Two long members carry the cross bars of a suction frame for 30 kg screens, 2.0 m long. Design the member.

From its middle: a steel frame above is held to it by M6 screws at 90 and 300 mm to each side. Five cross bars, 40 mm wide, pass underneath at 0, 405 and 810 mm to each side, each joined by M6 angle brackets whose legs reach 38 mm beyond the bar. The outer bars should be able to move out another 100 mm when a larger screen comes, without drilling. Small vacuum parts are also screwed to the inner side.

Each crossing carries about 50 N with its share of screen and bar. The frame hangs on a hand-guided arm, so mass counts. It must not be longer than the screen. 80 a year.

Positions that may change without drilling call for a slot on every side. Standard 40 x 40 mm profile in anodised 6063-T6 has that: M6 nuts slide in its 8 mm slots, the top one for the frame, the lower and side ones for brackets and vacuum parts. It only has to be sawn to length.

The outer bracket ends at 810 + 20 + 38 = 868 mm. At 1,950 mm overall the rail reaches 975 mm each way, so the outer bars can move out by 107 mm, and the rail still ends inside the 2.0 m screen.

Strength is no issue. Beyond the last frame screw, 50 N at 105 mm and 50 N at 510 mm make 31 N·m. The section has about 5,600 mm³, so the stress is near 5.5 MPa, and the rail sags by roughly 0.3 mm at the outer bar. One rail weighs about 3.9 kg.

The model, in OpenSCAD:

```openscad
// Rail.

$fn = 96;

PROFILE = 40;
PROFILE_R = 3;
SLOT = 8.2;
SLOT_LIP = 4.3;
SLOT_ROOM = 20;
SLOT_DEEP = 12.5;
SLOT_FLOOR = 10;
PROFILE_CORE = 6.8;
PROFILE_VOID = 6;
RAIL_L = 1950;

function grid(across, along) = [for (i = [-1, 1], j = [-1, 1]) [i * across / 2, j * along / 2]];

module profile_section() {
    half = PROFILE / 2;
    lip = PROFILE / 2 - SLOT_LIP;
    side = [
        [half + 1, SLOT / 2],
        [lip, SLOT / 2],
        [lip, SLOT_ROOM / 2],
        [half - SLOT_DEEP + (SLOT_ROOM - SLOT_FLOOR) / 2, SLOT_ROOM / 2],
        [half - SLOT_DEEP, SLOT_FLOOR / 2]
    ];

    difference() {
        offset(r = PROFILE_R)
            square(PROFILE - 2 * PROFILE_R, center = true);
        for (a = [0, 90, 180, 270])
            rotate(a)
                polygon(concat(side, [for (i = [len(side) - 1 : -1 : 0]) [side[i][0], -side[i][1]]]));
        circle(d = PROFILE_CORE);
        for (p = grid(PROFILE - PROFILE_VOID - 4, PROFILE - PROFILE_VOID - 4))
            translate(p)
                circle(d = PROFILE_VOID);
    }
}

module rail() {
    linear_extrude(height = RAIL_L, center = true)
        profile_section();
}

rail();
```
